Job: at the middle joint of a robotic finger, lead a 0.8 mm rope round the axis, hold the angle sensor's magnet and support the return spring. The end joint uses the piece too, only as a support for its spring.

Along the joint's 3 mm pin, with x 0 in the finger's middle, there is room from x −1.05, where another pulley begins, to a cheek at x 5.2. The rope lies at x 0, 5 mm from the axis. The ring magnet is 6 × 3 × 3 mm and belongs at the cheek's end. A 1 mm key pin comes through the cheek, 3.55 mm from the axis, and reaches in to x 2.5; it must fix the magnet's angle. The spring is 8.4 mm inside and closes to 8.0 at full bend. Pin, cheek and pulley turn together.

Rope pull: 191 N in use, 330 N at overload, over 76 degrees of wrap. Dry air. 3,000 a year.

Three jobs share 6.25 mm of pin, so sheave and arbor are one turned piece, 6.15 mm long, with 0.05 mm free at each end.

The arbor is 7.8 mm across, just inside the spring at its tightest. A seat 6.1 mm wide and 3.1 mm deep in its end takes the magnet in adhesive and leaves a 0.85 mm wall. A slot, 1 mm wide and milled after turning, receives the key pin, which sets the magnet's angle. The pin stands 0.15 mm proud of the arbor and may touch the spring near full bend; that is to be tested.

The sheave is 2 mm wide, with a round groove at x 0 and rims 0.7 mm over the rope's centre. At overload the rope presses it with 2 × 330 × sin 38° = 406 N. Past the magnet seat and a small countersink, 2.85 mm of bore bears on the pin: about 47 MPa. As pulley and pin turn together, nothing slides there, and a plain 3.05 mm reamed bore will do without a bush.

7075 is strong enough for the thin wall and doesn't disturb the magnet's field. Hard anodising resists rope and spring.

The part in CadQuery (millimetres):

```python
"""Joint pulley."""

import math
import cadquery as cq

GAP = 5.2
PIN_D = 3
PIN_SINK = 0.2
PULLEY_BUSH = (PIN_D, 4.5, 3)
ROPE_D = 0.8
JOINT_R = 5
SHEAVE = 2
GROOVE_R = 0.5
LIP = 0.7
PULLEY_BORE = 3.05
END_PLAY = 0.05
FLANKS = (15, 15)
ARBOR = GAP - END_PLAY - SHEAVE / 2
KNUCKLE_LANE = 0.8
PULLEY_END = KNUCKLE_LANE + PULLEY_BUSH[2] / 2
CUP_LENGTH = GAP - 2 * END_PLAY - PULLEY_END
JOINT_ARBOR = 7.8
JOINT_MAGNET = (6, PIN_D, 3)
MAGNET_PLAY = 0.1
KEY_PIN = (1, 4)


def rope_groove(profile, radius, z, flanks=FLANKS):
    """Draws a round-bottomed groove in a rim, its two flanks flared by these angles."""
    rim, centre = radius + LIP, radius - ROPE_D / 2 + GROOVE_R
    a, b = (math.radians(flank) for flank in flanks)
    return (
        profile
        .lineTo(rim, z - GROOVE_R / math.cos(a) - (rim - centre) * math.tan(a))
        .lineTo(centre - GROOVE_R * math.sin(a), z - GROOVE_R * math.cos(a))
        .threePointArc(
            (centre - GROOVE_R, z),
            (centre - GROOVE_R * math.sin(b), z + GROOVE_R * math.cos(b)),
        )
        .lineTo(rim, z + GROOVE_R / math.cos(b) + (rim - centre) * math.tan(b))
    )


def make_joint_pulley():
    """Spring arbor and sheave in one. At the middle joint it turns with the cheek and the pin, so nothing slides in its bore.
    Z runs along the pin from the magnet's end, which stands at x 5.15 in the finger, toward -x."""
    rim, length = JOINT_R + LIP, ARBOR + SHEAVE
    d, depth, key = JOINT_MAGNET[0] + MAGNET_PLAY, JOINT_MAGNET[2] + MAGNET_PLAY, KEY_PIN[0]

    # Outside of the arbor and the sheave, in (radius, z)
    profile = (
        cq.Workplane("XZ")
        .moveTo(d / 2, 0)
        .lineTo(JOINT_ARBOR / 2, 0)
        .lineTo(JOINT_ARBOR / 2, ARBOR)
        .lineTo(rim, ARBOR)
    )
    profile = rope_groove(profile, JOINT_R, ARBOR + SHEAVE / 2)

    # Back down the countersunk bore and the magnet's seat
    pulley = (
        profile
        .lineTo(rim, length)
        .lineTo(PULLEY_BORE / 2, length)
        .lineTo(PULLEY_BORE / 2, depth + PIN_SINK)
        .lineTo(PULLEY_BORE / 2 + PIN_SINK, depth)
        .lineTo(d / 2, depth)
        .close()
        .revolve(360, (0, 0), (0, 1))
    )

    # Slot for the magnet's key, through the arbor's wall
    slot = (
        cq.Workplane("XY")
        .box(d / 2 + key, key, CUP_LENGTH, centered=(False, True, False))
        .translate((d / 2 - key, 0, 0))
    )
    return pulley.cut(slot)


result = make_joint_pulley()
```
